Each half of a waffle iron needs a cover over the back of its cooking plate, which runs near 185 °C; the same part serves below and, turned over about the front-to-rear line, above, 400,000 a year in all. From the centre of the plate's rim plane, hinge toward +y, the plate's rim has a recess of 100 mm radius between 6.3 and 8 mm behind that plane, while screw bosses at (0, -90) and (±24, 86.5) and hollow posts at (±22, -78) end 29.5 mm behind it, and M4 screws and 4 mm pegs enter them from outside; two solid posts at (±37, 72) end level with them. Leads come in at the rear through a grommet that needs a 10 mm hole, 19 mm behind the plane, and the wiring hangs 33 mm deep in the middle and again 40 mm from it toward the hinge; the outside is on show and gets wiped with a wet cloth. The wiring carries 120 V mains, so the cover is earthed, by a lead to a 6.3 mm weld tab inside its floor at (-62, 62).

A visible, hot, wet-wiped cover suits brushed stainless 304, here 0.5 mm thick. The cup is 199 mm across with a wall about 23 mm high. Its blank is near √(199² + 4 × 199 × 23) = 240 mm, a draw ratio of 1.2, so one stroke draws it. The bottom corner has a 5 mm radius, ten thicknesses.

The floor bears on the bosses and posts. The wall ends 6.7 mm behind the rim plane, so the trimmed edge hides 1.3 mm deep in the plate's recess without touching its bottom.

A flat floor would press on the wiring, so the middle is domed by 7 mm, which leaves about 3 mm over the leads at the centre. By 40 mm out the dome has lost 2.7 mm of its depth, and only 0.8 mm is left over the lead there. Five 5 mm holes pass the screws and pegs, and one of 10 mm takes the grommet. All are symmetrical left to right, so the same piercing fits both halves.

The earth tab is a separate piece, also of 304, spot-welded to the cover before assembly. It sits 88 mm from the centre, on the flat ring between the dome and the corner radius.

CAD program (OpenSCAD, mm):

```openscad
// Shell.

$fn = 96;

SHELL_R = 99.5;
SHELL_H = 30;
SHELL_EDGE = 5;
SHELL_T = 0.5;
SHELL_RIM = 6.7;
DOME_R = 64;
DOME_H = 7;
DOME_FILLET = 10;
SHELL_HOLE = 5;
WIRE_H = 19;
WIRE_HOLE = 10;
FRONT_SCREW = [0, -90];
REAR_SCREWS = [[24, 86.5], [-24, 86.5]];
PEGS = [[22, -78], [-22, -78]];

eps = 1;

// Points on an arc from angle a to angle b, in n steps.
function arc(centre, r, a, b, n, first = 0) = [
    for (i = [first:n])
        let (t = a + (b - a) * i / n)
        centre + r * [cos(t), sin(t)]
];

// The shell's outline from rim to axis; with an inset, that of the room inside it.
function shell_form(inset = 0) =
    let (
        r = SHELL_R - inset,
        z = inset - SHELL_H,
        edge = SHELL_EDGE - inset,

        // the dome's sphere, and the fillet between it and the flat floor
        sphere_r = (pow(DOME_R, 2) + pow(DOME_H, 2)) / (2 * DOME_H),
        sphere_z = z - DOME_H + sphere_r,
        reach = sphere_r + DOME_FILLET,
        drop = sphere_z - (z - DOME_FILLET),
        fillet_x = sqrt(pow(reach, 2) - pow(drop, 2)),
        tilt = atan2(fillet_x, drop)
    )
    concat(
        [[r, -SHELL_RIM]],
        arc([r - edge, z + edge], edge, 0, -90, 12),
        arc([fillet_x, z - DOME_FILLET], DOME_FILLET, 90, 90 + tilt, 4),
        arc([0, sphere_z], sphere_r, tilt - 90, -90, 12, first = 1)
    );

module shell_body() {
    outside = shell_form();
    inside = shell_form(SHELL_T);

    rotate_extrude($fn = 180)
        polygon(concat(
            outside,
            [for (i = [len(inside) - 1:-1:0]) inside[i]]
        ));
}

module wire_hole() {
    translate([0, SHELL_R, -WIRE_H])
        rotate([90, 0, 0])
            cylinder(d = WIRE_HOLE, h = 4, center = true);
}

difference() {
    shell_body();

    for (p = concat([FRONT_SCREW], REAR_SCREWS, PEGS))
        translate([p[0], p[1], -SHELL_H - eps])
            cylinder(d = SHELL_HOLE, h = SHELL_T + 2 * eps);

    wire_hole();
}
```
